- Job: shut the rear of a shielded cage, back up four connectors, and earth the rear edge to the board.
- Datum: x forward from the cover's outer face, y from the centre, z from the cage's top. Board face at z 25.5, plated holes of 1.05, places free.
- Connectors begin at x 0.3. Each of eight modules may push its connector back with 20 N.
- Side walls: outer faces at y ±28.625; catches 1.8 wide and 0.3 proud at x 2.6, z 5.0 and 18.2, free ends forward; a lug 1.8 wide at z 12.6 reaches x 0.
- The top sheet, z 0 to 0.25, has lugs 1.8 wide at y ±14.25 that reach x 0.
- Three inner walls at y -14.25, 0 and 14.25 have tabs 2.0 wide and 0.25 thick at z 6.5 and 18.7, to be folded over the cover.
- It goes on last, straight from behind. Air must pass through holes of at most 3.
- 200,000 a year, no solder.

Eight modules can push back with 8 x 20 = 160 N, so the cover is held in two ways: its side flanges snap over the walls' catches, and six tabs are folded over its face. Each slit has a seat beside it, 2.8 wide and 1.6 long, cut free on three sides. It gives a little under the folded tab and takes up play.

The piece is nickel silver 0.25 from a progressive die. Three flanges 5.2 long overlap the two sides and the top; the corners between them are open, so each folds on its own. Windows in the bends pass the lugs.

Twelve eye-shaped pins, 1.25 wide, stand in the plane of the wall, three behind each connector. They press into the 1.05 holes without a bend that could yield under the press. Thirty-two vents of 2.0 keep within the 3 mm limit, but the connectors close behind them leave little flow.

The model, in CadQuery:

```python
"""Rear cover."""

from math import sqrt
import cadquery as cq

T, R = 0.25, 0.25  # sheet, inside radius
HEIGHT = 25.2
PORT_W = 14.0
PITCH = PORT_W + T
MID = HEIGHT / 2
COLUMNS = [(i - 1.5) * PITCH for i in range(4)]
DIVIDERS = [-PITCH, 0, PITCH]
WALL = 2 * PITCH  # middle of a side wall
SIDE = WALL + T / 2  # its outer face
RIM = HEIGHT - T - R  # the cover's walls end here, short of the board; only the pins go on
EDGE = T + R
SLIT = T + 0.2
PIN = dict(width=1.25, beam=0.3, neck=0.5, height=2.8)
SHOULDER = 1.5
VENT, VENT_SPREAD = 2.0, 3.8
REAR_VENT_STEP = 4.05
COVER_FLANGE, COVER_SLANTS, LUG = 5.2, (1.8, 0.5), 1.8
REAR_SLOT, SEAT_W, SEAT_L = 4.2, 2.8, 1.6
COVER_LANCES = [(2.6, z, 1.8, 1.4, 0.3) for z in (5.0, 18.2)]
REAR_TABS = [MID - 6.1, MID + 6.1]


def block(x0, x1, y0, y1, z0, z1):
    """A box between three pairs of limits."""
    return cq.Workplane("XY").box(x1 - x0, y1 - y0, z1 - z0, centered=False).translate((x0, y0, z0))


def eye(width, beam, neck, height):
    """An eye-of-the-needle pin that stands on the origin."""
    middle = cq.Workplane("YZ").center(0, 0.48 * height)
    return (
        cq.Workplane("YZ")
        .polyline([(-neck / 2, 0), (neck / 2, 0), (neck / 2, 0.85 * height), (neck / 3, height), (-neck / 3, height), (-neck / 2, 0.85 * height)])
        .close()
        .extrude(T)
        .union(middle.ellipse(width / 2, 0.42 * height).extrude(T))
        .cut(middle.ellipse(width / 2 - beam, 0.42 * height - 1.2 * beam - 0.05).extrude(T))
    )


def staggered(first, step, rows):
    """Vent places of all columns as (along, y): two and one in turn."""
    return [(first + i * step, c + y) for c in COLUMNS for i in range(rows) for y in ([0] if i % 2 else [-VENT_SPREAD, VENT_SPREAD])]


low, half = EDGE + 0.1, SIDE - 0.6

# back and side walls
body = (
    block(0, COVER_FLANGE, -SIDE - T, SIDE + T, low, RIM)
    .edges("|Z and <X")
    .fillet(R + T)
    .cut(block(T, COVER_FLANGE, -SIDE, SIDE, low, RIM).edges("|Z and <X").fillet(R))
)

# slanted ends of the side walls
for end, slant in ((low, COVER_SLANTS[0]), (RIM, -COVER_SLANTS[1])):
    body = body.cut(
        cq.Workplane("XZ")
        .polyline([(EDGE + 0.2, end), (COVER_FLANGE, end), (COVER_FLANGE, end + slant)])
        .close()
        .extrude(SIDE + T, both=True)
    )

# windows that snap over the lances, with 0.25 to spare at the tip
for x, z, w, l, barb in COVER_LANCES:
    tip = sqrt(l * l - barb * barb) - l / 2 + 0.25
    body = body.cut(block(x - l / 2 - 0.05, x + tip, -SIDE - T, SIDE + T, z - w / 2 - 0.2, z + w / 2 + 0.2))

# the flange on the roof
flange = (
    block(0, COVER_FLANGE, -half, half, -T, low)
    .edges("|Y and <X and <Z")
    .fillet(R + T)
    .cut(block(T, COVER_FLANGE, -half, half, 0, low).edges("|Y and <X and <Z").fillet(R))
)
body = body.union(flange)

# cage pins with their shoulders
places = [c + y for c in COLUMNS for y in (-VENT_SPREAD, 0, VENT_SPREAD)]
body = body.union(
    cq.Workplane("YZ").pushPoints([(u, (RIM + HEIGHT) / 2) for u in places]).rect(SHOULDER, HEIGHT - RIM).extrude(T)
)
pin = eye(**PIN)
for u in places:
    body = body.union(pin.translate((0, u, HEIGHT)))

depth = EDGE + 0.3
vents = (
    cq.Workplane("YZ")
    .pushPoints([(y, z) for z, y in staggered(MID - 2 * REAR_VENT_STEP, REAR_VENT_STEP, 5)])
    .circle(VENT / 2)
    .extrude(depth)
)

# slits, each with a sprung seat for its tab
tabs = [(y, z) for y in DIVIDERS for z in REAR_TABS]
slits = cq.Workplane("YZ").pushPoints(tabs).slot2D(REAR_SLOT, SLIT, 90).extrude(depth)
seats = (
    cq.Workplane("YZ")
    .pushPoints([(y - SEAT_L / 2, z + s * (SEAT_W + T) / 2) for y, z in tabs for s in (-1, 1)])
    .rect(SEAT_L, T)
    .extrude(depth)
)

# windows in the bends for the shell's lugs
side_windows = (
    cq.Workplane("YZ")
    .pushPoints([(s * (half + SIDE + T) / 2, MID) for s in (-1, 1)])
    .rect(SIDE + T - half, LUG + 0.2)
    .extrude(depth)
)
roof_windows = (
    cq.Workplane("YZ")
    .pushPoints([(s * PITCH, (low - T) / 2) for s in (-1, 1)])
    .rect(LUG + 0.2, low + T)
    .extrude(depth)
)

result = body.cut(vents).cut(slits).cut(seats).cut(side_windows).cut(roof_windows)
```
